The body of a 62 mm square servo motor joins two end shields whose faces stand 105 mm apart, and grips a ring of twelve loose stator teeth, 56.07 mm outside and 60 mm long, starting 26 mm behind the front face; it must hold 4.4 N m up to 125 °C, and the top tooth has a groove 2.05 mm wide with its floor 27 mm from the axis. Measured from the axis, four M3 tie screws run full length at ±17 across and ±26.2 up, a 3 mm dowel at 27.8 across, to the right as seen from the rear, and 13.6 down clocks each shield, and M5 mounting screws with 8.5 mm heads go in beside the body at ±26.5 both ways, their heads just behind its front face. The shields' registers are 52 mm in front and 56 mm at the rear, 5 mm long, the front end winding needs 55 mm diameter for 10 mm ahead of the teeth, and 10,000 are needed a year.

The section is the same from end to end, so it is extruded in 6063-T6, sawn and bored. A 61 mm tube with four flats out to 62 mm leaves the corners open for the mounting screws' heads. Beads of 6.6 mm surround the 3.6 mm tie-screw ways with 1.5 mm of wall to the outside.

The bore is extruded at 51.2 mm, which leaves 0.4 mm a side to clean up the 52 mm front register. It then opens to 55 mm round the winding and 56 mm for the teeth, and the 0.5 mm step between them stops the stator. The 0.07 mm interference closes the twelve teeth. At 150 °C the bore grows by 56 × 23e-6 × 130 = 0.17 mm, so the housing drops over them.

At 125 °C that grip is nearly gone, so a 2 mm hole through the top flat, 80 mm from the front, takes a pin into the tooth's groove. Each end has a blind 2.98 mm seat for a pressed dowel.

CAD program (build123d, mm):

```python
"""Housing. z runs from its front face to the rear, and y is up; sizes that end in _AT count from the flange's front face, FLANGE_T ahead of that."""

import math
from build123d import *

FRAME = 62
DRAFT = 1.5
LEAD_IN = 0.5
DRILL_POINT = 140
FLANGE_T = 8
FRONT_REGISTER_D = 52
HOUSING_L, TOP_FLAT_W, SIDE_FLAT_W, BEAD_D, HOUSING_EDGE_R = 105, 34, 33, 6.6, 1
HOUSING_TUBE_D, HOUSING_AS_EXTRUDED_D, RELIEF_R, BEAD_ROOT_R = 61, 51.2, 1.5, 0.4
END_ROOM_D, END_ROOM_AT = 55, 24  # round the front end winding
TIE_X, TIE_Y, TIE_WAY_D = TOP_FLAT_W / 2, 26.2, 3.6  # in the beads beside the top and bottom flats
DOWEL_IN = 6
DOWEL_SEAT = 2.98
DOWEL_CORE = 2.8
HOLE_CHAMFER = 0.3
TIES = [(sx * TIE_X, sy * TIE_Y) for sx in (1, -1) for sy in (1, -1)]
DOWEL = (27.8, -13.6)
STATOR_D = 56
STACK_AT = 34
STATOR_PIN_D, STATOR_PIN_L, STATOR_PIN_AT = 2, 4, 88  # in the top flat; it clocks the stator and holds its torque at any heat


def slope(length, angle=DRAFT):
    return length * math.tan(math.radians(angle))


def half_section(points):
    """The sketch for a revolve about z, from (radius, z) or (radius, z, corner radius)."""
    with BuildSketch(Plane.XZ) as section:
        Polygon(*[p[:2] for p in points], align=None)
        for r, z, radius in [p for p in points if len(p) == 3]:
            fillet(section.vertices().sort_by_distance((r, z, 0))[0], radius)
    return section.sketch


def blind_hole(d, deep, thread=0, thread_deep=0):
    """A drilled hole from z = 0 down, ending in the drill's point; thread and thread_deep give a wider mouth, here the dowel's plain seat."""
    mouth = [(thread / 2, 0), (thread / 2, -thread_deep), (d / 2, -thread_deep)] if thread else [(d / 2, 0)]
    with BuildPart() as hole:
        revolve(half_section([(0, 0), *mouth, (d / 2, -deep), (0, -deep - slope(d / 2, 90 - DRILL_POINT / 2))]))
    return hole.part


def chamfered_mouth(d):
    """The lead-in of a hole that runs from z = 0 down."""
    with BuildPart() as mouth:
        Cone(d / 2 - HOLE_CHAMFER, d / 2 + HOLE_CHAMFER, 2 * HOLE_CHAMFER, align=(Align.CENTER, Align.CENTER, Align.MAX))
    return mouth.part


def housing_profile():
    """The extruded section: a tube with four flats, between which the corners lie open for the mounting screws, and a bead round each tie screw."""
    with BuildSketch() as profile:
        RectangleRounded(TOP_FLAT_W, FRAME, HOUSING_EDGE_R)
        RectangleRounded(FRAME, SIDE_FLAT_W, HOUSING_EDGE_R)
        Circle(HOUSING_TUBE_D / 2)
        with Locations(*TIES):
            Circle(BEAD_D / 2)
        fillet([v for v in profile.vertices() if abs(math.hypot(v.X, v.Y) - HOUSING_TUBE_D / 2) < 0.01], RELIEF_R)
        fillet([profile.vertices().sort_by_distance((x, y + math.copysign(BEAD_D / 2, y)))[0] for x, y in TIES], BEAD_ROOT_R)
        Circle(HOUSING_AS_EXTRUDED_D / 2, mode=Mode.SUBTRACT)
        with Locations(*TIES):
            Circle(TIE_WAY_D / 2, mode=Mode.SUBTRACT)
    return profile.sketch


front, room, rear = FRONT_REGISTER_D / 2, END_ROOM_D / 2, STATOR_D / 2
ledge, step = END_ROOM_AT - FLANGE_T, STACK_AT - FLANGE_T
with BuildPart() as housing:
    extrude(housing_profile(), amount=HOUSING_L)
    revolve(half_section([(0, 0), (front + LEAD_IN, 0), (front, 2 * LEAD_IN), (front, ledge), (room, ledge), (room, step), (rear, step), (rear, HOUSING_L - 2 * LEAD_IN),
                          (rear + LEAD_IN, HOUSING_L), (0, HOUSING_L)]), mode=Mode.SUBTRACT)  # the step stops the stator
    with Locations(Location((*DOWEL, 0), (180, 0, 0)), (*DOWEL, HOUSING_L)):
        add(blind_hole(DOWEL_CORE, DOWEL_IN + LEAD_IN, DOWEL_SEAT, DOWEL_IN), mode=Mode.SUBTRACT)
        add(chamfered_mouth(DOWEL_SEAT), mode=Mode.SUBTRACT)
    with Locations(Plane((0, FRAME / 2, STATOR_PIN_AT - FLANGE_T), z_dir=(0, 1, 0))):
        Hole(STATOR_PIN_D / 2, STATOR_PIN_L)

result = housing.part
```
